This is one of the two side plates of a robot's upper arm. All distances run from the shoulder axis towards the elbow axis, 385 mm away. At 0 the plate holds a bearing hub with a 24 mm spigot and four M4 screws on a 38 mm circle. At 125 it carries the shoulder's motor: 60 mm square, 50 mm pilot, four M5 on a 70 mm circle. A belt joins the two, and must be tensioned here.

At 385 the elbow's output hub sits on a 16 mm spigot, with six M5 on 27 mm and two 4 mm dowels on 32 mm. It brings 40 N m, and more if a brake drops in at speed. The elbow's own motor, also 60 mm square, passes through at 290. Thin webs join both plates along their edges, with M3 screws at 68, 172 and 240. Covers for belt and motor screw on with M3. The belt's has its screws at 27 and 90, on the centre line. The elbow motor's has them at 243 and 337, 16 mm to the left and to the right of that line, seen from outside with the elbow up. We need 20 a year.

The plate is flat and full of holes, so it is laser-cut from 7.94 mm aluminium 6061. Seats are milled, threads tapped, and the whole is anodised.

It is 80 mm wide with round ends. The narrowest place is the 62 × 64 mm window for the elbow's motor, which leaves two strips of 9 mm. At 40 N m they carry 40/0.071 = 563 N each, or 8 MPa, so stiffness and screw room decide the thickness. It also leaves metal round the M3 threads in the edges.

The belt is tensioned by sliding the motor. Its pilot hole and four screw holes are slots with 2 mm of travel along the arm.

At the elbow the screws' grip carries normal torque. Two tight 3.98 mm dowel holes, reamed together with the hub, take the shock of a falling brake. M3 threads beside each drive hold the covers.

CAD program (CadQuery, mm):

```python
"""Left arm plate. It takes the belt of joint j and the output of the other joint.
The shoulder axis is at the origin and the elbow lies toward -Y, at y = -385; z = 0 is the plate's inner face."""

import math
import cadquery as cq

PLATE_8 = 7.94
PITCH = {3: 0.5, 4: 0.7, 5: 0.8, 6: 1.0, 8: 1.25, 10: 1.5}
CLEAR = {3: 3.4, 4: 4.5, 5: 5.5, 6: 6.6, 8: 9.0, 10: 11}
TIGHT = 0.02
UPPER_ARM = 385
INPUT_SPIGOT = 24
SERVO_200 = dict(side=60, pilot=50, circle=70, screw=5)
WAVE_17 = dict(outs=6, screw=5)
HUB_PIN = (4, 14)
SHOULDER = dict(input=(38, 4), servo=SERVO_200, motor=125)
ELBOW = dict(wave=WAVE_17, hub_circle=27, spigot=16, servo=SERVO_200, motor=95, cover=(80, 84, 20, 64))
EAR_ASIDE = 16
ARM_WIDE = 80
WEB_SCREW_Z = (68, 172, 240)


def polar(r, angle):
    return r * math.cos(math.radians(angle)), r * math.sin(math.radians(angle))


def ring_of(count, d, start=0):
    return [polar(d / 2, start + 360 * k / count) for k in range(count)]


def span(size, middle=0):
    return middle - size / 2, middle + size / 2


def shifted(points, y):
    return [(a, y + b) for a, b in points]


def tapped(body, side, points, d, depth):
    """Blind threads, with the tap drill two pitches deeper."""
    edge = cq.Workplane("YZ", origin=(side * ARM_WIDE / 2, 0, 0))
    drill = round(d - PITCH[d] + 0.01, 1)
    for across, deep in ((d, depth), (drill, depth + 2 * PITCH[d])):
        body = body.cut(edge.pushPoints(points).circle(across / 2).extrude(-side * deep))
    return body


def hub_screws(j):
    return ring_of(j["wave"]["outs"], j["hub_circle"], 180 / j["wave"]["outs"])


def hub_pins(j):
    return ring_of(2, j["hub_circle"] + 5)


def belt_cover_screws(j):
    return [(0, -j["input"][0] / 2 - 8), (0, j["servo"]["pilot"] / 2 + 10 - j["motor"])]


def cover_ears(j):
    return list(zip(span(2 * EAR_ASIDE), span(j["cover"][1] + 10)))


def input_holes(plate, j):
    """In the fork plate: the input hub's seat, the slots on which the motor tensions its belt, the cover's threads."""
    s = j["servo"]
    pilot = s["pilot"] + 0.2
    screw = CLEAR[s["screw"]]
    return (
        plate
        .pushPoints([(0, 0)]).circle(INPUT_SPIGOT / 2).cutThruAll()
        .pushPoints(ring_of(4, j["input"][0], 45)).circle(CLEAR[j["input"][1]] / 2).cutThruAll()
        .pushPoints(belt_cover_screws(j)).circle(3 / 2).cutThruAll()
        .pushPoints([(0, -j["motor"])]).slot2D(2 + pilot, pilot, 90).cutThruAll()
        .pushPoints(shifted(ring_of(4, s["circle"], 45), -j["motor"])).slot2D(2 + screw, screw, 90).cutThruAll()
    )


def output_holes(plate, j, y, toward):
    """In the fork plate: the output hub's seat at y, the window for the motor, the motor cover's threads."""
    middle = y + toward * j["motor"]
    side = j["servo"]["side"]
    window = (
        cq.Workplane("XY", origin=(0, middle, 0))
        .box(side + 2, side + 4, PLATE_8, centered=(True, True, False))
        .edges("|Z").fillet(4)
    )
    return (
        plate
        .pushPoints([(0, y)]).circle(j["spigot"] / 2).cutThruAll()
        .pushPoints(shifted(hub_screws(j), y)).circle(CLEAR[j["wave"]["screw"]] / 2).cutThruAll()
        .pushPoints(shifted(hub_pins(j), y)).circle((HUB_PIN[0] - TIGHT) / 2).cutThruAll()
        .pushPoints(shifted(cover_ears(j), middle)).circle(3 / 2).cutThruAll()
        .cut(window)
    )


j = SHOULDER
other = ELBOW

screws = [-z for z in WEB_SCREW_Z]
part = (
    cq.Workplane("XY")
    .pushPoints([(0, -UPPER_ARM / 2)])
    .slot2D(UPPER_ARM + ARM_WIDE, ARM_WIDE, 90)
    .extrude(PLATE_8)
)
part = input_holes(part, j)
part = output_holes(part, other, -UPPER_ARM, 1)
for side in (-1, 1):
    part = tapped(part, side, [(y, PLATE_8 / 2) for y in screws], 3, 7.5)

result = part
```
